A gear cable pulls this link round so that it swings a front derailleur's cage outward, from 9° to 54° off upright. Its upper pivot is the datum for height and width, the seat tube's axis for depth: the pivot, a 3.96 mm pin with a front tip knurled to 3.88 mm, runs in a fixed tower between 10 and 18 mm behind, which reaches 11.9 mm below it; a 3 mm limit screw comes out beneath the tower 14.2 mm behind, running down and inboard at 38° off upright, its axis 6.6 mm from the pivot's on the lower, outboard side; the cage's pivot, a 3.96 mm rivet, is 17 mm below, between ears whose inner faces lie 5.7 and 21.8 mm behind; the 1.2 mm cable comes up from below about 40 mm behind, pulls 15.5 mm inboard of the pivot with up to 160 N, and must be clamped with an M5 bolt without kinking. Exposed to rain and salt, it is needed 100,000 times a year.

The cable puts 160 N × 15.5 mm = 2.5 N·m on the link, some 20 mm behind the tower. I make link and cable arm as one 6061-T6 forging, so no joint can slip, and paint it after machining.

An 8.2 mm fork straddles the tower, and its pin is held in both legs. The rear leg carries the arm, so it is 3.5 mm thick at its root. The lower eye is 15.7 mm long, with a bush at each end to hold the cage straight; it is 9 mm across at the dies' parting, which keeps a wall round the 5.5 mm bore.

At the tip a boss gives 9 mm of M5 thread. The cable lies in a groove 0.7 mm deep, so it stands proud and is pinched. Below the pinch the groove's wall curves away at 7 mm radius, and the cable winds onto it instead of kinking. A 3 mm hole beside the thread takes a tooth on the clamping washer.

The part in FreeCAD (millimetres):

```python
"""Outer link."""

import math
import FreeCAD as App
import Part
from FreeCAD import Vector


def sin(angle):
    return math.sin(math.radians(angle))


def cos(angle):
    return math.cos(math.radians(angle))


def tan(angle):
    return math.tan(math.radians(angle))


BOLT_D = 5
LINK_L = 17
LINK_LEAST = 9
LINK_HIGH = 39
A = Vector(-34, 0, 3.5)
D = A + Vector(14, 0, -18)  # the frame's other pivot; the limit screw runs parallel to the line from A to D
UPPER_EYE, LOWER_EYE = Vector(0, 0, 0), Vector(0, 0, -LINK_L)  # at the tower and at the cage
PLAY, EAR_PLAY = 0.1, 0.2  # at each side of an eye: beside milled faces, and beside the cage's bent ears
BUSH_OD = 5.5
PIN_L = 14.5
PIN_FIT_D = 3.94
PIN_HOLE_D = 3.8
PIN_ROOM = 0.6
STOCK = 1
DRAFT = 3
LINK_EDGE_R = 1.8
ARM_EDGE_R = 1.5
TOWER_FRONT, TOWER_REAR = 10, 18
OUTER_PARTING = 18.8
SCREW_WAY = (D - A).normalize()
T = 1.2
EAR_FRONT = 4.5
UPPER_EAR_REAR = 23  # behind the full root of the outer link's rear leg
LINK_FRONT, LINK_REAR, UPPER_EYE_REAR = EAR_FRONT + T + EAR_PLAY, 29, UPPER_EAR_REAR - T - EAR_PLAY
CHEEK_FRONT, CHEEK_REAR = TOWER_FRONT - PLAY, TOWER_REAR + PLAY
FORK_FLOOR, FORK_EYE_R = -12.6, 4  # the fork's floor falls away round the lower eye, clear of the limit screw
OUTER_EYE_R = 4.5
EYE_FRONT_DRAFT, EYE_REAR_DRAFT = 2, 6  # the lower eye keeps its wall at the front, and clears the bend of the rear ear
LEG_REAR = 21.9
PIN_SEAT_D = 7
EYE_SEAT_D = 14
LEG_HOLE_END = LEG_REAR - PIN_L - PIN_ROOM
ARM_LEAN = 40
ANCHOR = Vector(9.2, 0, 7.5)
ANCHOR_Y = 40
RECESS_D, RECESS_NOTCH, RECESS_NOTCH_D, RECESS_Y = 5.4, ANCHOR + Vector(0.6, 0, -3), 3, 31  # keyhole recess round the bolt's tip
TOOTH_TURN = 10
KEY_AT, KEY_D, KEY_DEEP = 6.6, 3, 3.5  # the hole for the washer's tooth
KEY = ANCHOR + Vector(sin(TOOTH_TURN), 0, -cos(TOOTH_TURN)) * KEY_AT
GROOVE_W, GROOVE_DEEP, CABLE_OFFSET, PINCH_L, GUIDE_R = 1.5, 0.7, 3.4, 3, 7  # for a 1.2 mm gear cable


def outline(corners, plane, inset=0):
    """A closed wire with rounded corners, moved inwards by the inset."""
    up = Vector(0, 0, 1)
    bends = []
    for i, (u, v, r) in enumerate(corners):
        corner = Vector(u, v, 0)
        back = (Vector(*corners[i - 1][:2], 0) - corner).normalize()
        ahead = (Vector(*corners[(i + 1) % len(corners)][:2], 0) - corner).normalize()
        half = back.getAngle(ahead) / 2
        in_back, in_ahead = back.cross(up), up.cross(ahead)
        start = corner + back * (r / math.tan(half)) + in_back * inset
        middle = corner + (back + ahead).normalize() * (r / math.sin(half) - r) + (in_back + in_ahead).normalize() * inset
        end = corner + ahead * (r / math.tan(half)) + in_ahead * inset
        bends.append([plane.multVec(point) for point in (start, middle, end)])
    edges = []
    for i, (start, middle, end) in enumerate(bends):
        if corners[i][2]:
            edges.append(Part.Arc(start, middle, end).toShape())
        edges.append(Part.LineSegment(end, bends[(i + 1) % len(bends)][0]).toShape())
    return Part.Wire(edges)


def across(y):
    """The XZ plane at y; it faces the front."""
    return App.Placement(Vector(0, y, 0), App.Rotation(Vector(1, 0, 0), 90))


def prism(corners, plane, length):
    """An outline drawn straight along the plane's normal."""
    return Part.Face(outline(corners, plane)).extrude(plane.Rotation.multVec(Vector(0, 0, length)))


def drafted(corners, y0, y1, angle=DRAFT):
    """An outline drawn along Y, narrowing by the draft."""
    inset = abs(y1 - y0) * tan(angle)
    return Part.makeLoft([outline(corners, across(y0)), outline(corners, across(y1), inset)], True, True)


def oblong(width, height, r, u=0, v=0):
    return [(u + a * width / 2, v + b * height / 2, r) for a, b in ((1, -1), (1, 1), (-1, 1), (-1, -1))]


def edges_at(body, y):
    """The edges that lie in the XZ plane at y."""
    return [edge for edge in body.Edges if abs(edge.CenterOfMass.y - y) < 1e-4]


def creases(body):
    """The edges at which two faces meet at an angle."""
    found = []
    for edge in body.Edges:
        middle = edge.discretize(3)[1]
        normals = [face.normalAt(*face.Surface.parameter(middle)) for face in body.ancestorsOfType(edge, Part.Face)]
        if normals[0].getAngle(normals[-1]) > math.radians(20):
            found.append(edge)
    return found


def bore(at, d, y0, y1):
    """A cylinder along Y."""
    return Part.makeCylinder(d / 2, y1 - y0, Vector(at.x, y0, at.z), Vector(0, 1, 0))


def slab(y0, y1):
    return Part.makeBox(120, y1 - y0, 120, Vector(-60, y0, -60))


LINK_OUTLINE = [(5, -21.9, 4.8), (5, 5.1, 4.9), (-5.1, 5.1, 4.9), (-5.1, -8.3, 5), (-7.4, -15.2, 4), (-4.4, -21.9, 4.3)]
OUTER_EYE = oblong(2 * OUTER_EYE_R, 2 * OUTER_EYE_R, OUTER_EYE_R - 0.1, v=-LINK_L)
ARM_FRONT = [(4.1, -21, 3.9), (5.6, -1, 6), (16, 5.2, 5.3), (14.2, 15.5, 5.6), (-4.3, 9.7, 14), (-9.7, 0, 14), (-6.7, -15, 5), (-4.1, -21, 3.7)]
ARM_SIDE = [(-28, 17.3, 0), (-8, 17.3, 12), (14, 31, 10), (25, 31, 0), (25, 39, 0), (13, 39, 8), (-7.3, 22.7, 18), (-28, 22.6, 0)]
ARM_PARTING = [(-40, 0, 0), (-40, OUTER_PARTING, 0), (-8.4, OUTER_PARTING, 10.5), (13.6, 32.5, 11.5), (40, 32.5, 0), (40, 0, 0)]
ARM_PLANE = App.Placement(Vector(0, 0, 0), App.Rotation(Vector(0, 1, 0), ARM_LEAN - 90))
FORK_WAY = Vector(SCREW_WAY.x * cos(LINK_LEAST) - SCREW_WAY.z * sin(LINK_LEAST), 0,
                  SCREW_WAY.x * sin(LINK_LEAST) + SCREW_WAY.z * cos(LINK_LEAST))
FORK_SLOPE = [LOWER_EYE + Vector(-FORK_WAY.z, 0, FORK_WAY.x) * FORK_EYE_R + FORK_WAY * run for run in (0, 8)]
FORK_KNEE = FORK_SLOPE[0] + FORK_WAY * ((FORK_FLOOR - FORK_SLOPE[0].z) / FORK_WAY.z)
LINK_FORK = [(-12, FORK_FLOOR, 0), (FORK_KNEE.x, FORK_FLOOR, 0), (FORK_SLOPE[1].x, FORK_SLOPE[1].z, 0), (12, 8, 0), (-12, 8, 0)]
BOSS_OUTLINE = [(4.9, 4.8, 4.7), (-4.6, 4.8, 4.6), (-6.3, -8.9, 3), (1.3, -8.9, 3), (4.9, -2, 5)]
GUIDE_TURN = 45
GUIDE_KNEE = Vector(CABLE_OFFSET - GROOVE_W / 2, -PINCH_L - GUIDE_R * tan(GUIDE_TURN / 2), 0)
GROOVE = [(GUIDE_KNEE.x, 7, 0), (GUIDE_KNEE.x, GUIDE_KNEE.y, GUIDE_R), (GUIDE_KNEE.x - 5 * sin(GUIDE_TURN), GUIDE_KNEE.y - 5 * cos(GUIDE_TURN), 0),
          (GUIDE_KNEE.x + GROOVE_W, -12, 0), (GUIDE_KNEE.x + GROOVE_W, 7, 0)]


def on_boss(body):
    """Turned back by the link's angle at its high stop, so that the boss is upright there, and set at the anchor."""
    return body.rotated(Vector(0, 0, 0), Vector(0, 1, 0), -LINK_HIGH).translated(ANCHOR)


def through_arm(corners, reach):
    """An outline on the arm's leaning plane, drawn by the reach to both sides."""
    return prism(corners, ARM_PLANE * App.Placement(Vector(0, 0, -reach), App.Rotation()), 2 * reach)


def before_arm():
    """All that lies in front of the outer link's parting."""
    return through_arm(ARM_PARTING, 40)


def outer_link_forging():
    link = drafted(LINK_OUTLINE, LINK_REAR, LINK_FRONT - STOCK)
    link = link.makeFillet(LINK_EDGE_R, edges_at(link, LINK_FRONT - STOCK))
    link = link.common(before_arm())
    eye = drafted(OUTER_EYE, OUTER_PARTING, LINK_FRONT - STOCK, EYE_FRONT_DRAFT).fuse(
        drafted(OUTER_EYE, OUTER_PARTING, UPPER_EYE_REAR + STOCK, EYE_REAR_DRAFT)
    ).removeSplitter()
    eye = eye.makeFillet(ARM_EDGE_R, edges_at(eye, LINK_FRONT - STOCK) + edges_at(eye, UPPER_EYE_REAR + STOCK))
    boss = on_boss(drafted(BOSS_OUTLINE, ANCHOR_Y + STOCK, 25, -DRAFT)).cut(before_arm())
    arm = drafted(ARM_FRONT, 16.5, ANCHOR_Y).common(through_arm(ARM_SIDE, 30)).removeSplitter()
    arm = arm.makeFillet(ARM_EDGE_R, creases(arm))
    return arm.multiFuse([link, eye, boss]).removeSplitter()


link = (
    outer_link_forging()
    .cut(prism(LINK_FORK, across(CHEEK_FRONT), CHEEK_FRONT - CHEEK_REAR))
    # eye between the cage's ears
    .cut(slab(0, LINK_FRONT))
    .cut(bore(LOWER_EYE, EYE_SEAT_D, UPPER_EYE_REAR, 30))
    .cut(bore(LOWER_EYE, BUSH_OD, 0, 30))
    # pin
    .cut(bore(UPPER_EYE, PIN_SEAT_D, LEG_REAR, 45))
    .cut(bore(UPPER_EYE, PIN_FIT_D, CHEEK_FRONT, 30))
    .cut(bore(UPPER_EYE, PIN_HOLE_D, LEG_HOLE_END, 30))
    # anchor
    .cut(slab(ANCHOR_Y, 45))
    .cut(bore(ANCHOR, BOLT_D, 20, 45))
    .cut(bore(KEY, KEY_D, ANCHOR_Y - KEY_DEEP, 45))
    .cut(bore(ANCHOR, RECESS_D, 20, RECESS_Y))
    .cut(bore(RECESS_NOTCH, RECESS_NOTCH_D, 20, RECESS_Y))
    .cut(on_boss(prism(GROOVE, across(ANCHOR_Y), GROOVE_DEEP)))
    .removeSplitter()
)

result = link
Part.show(result)
```
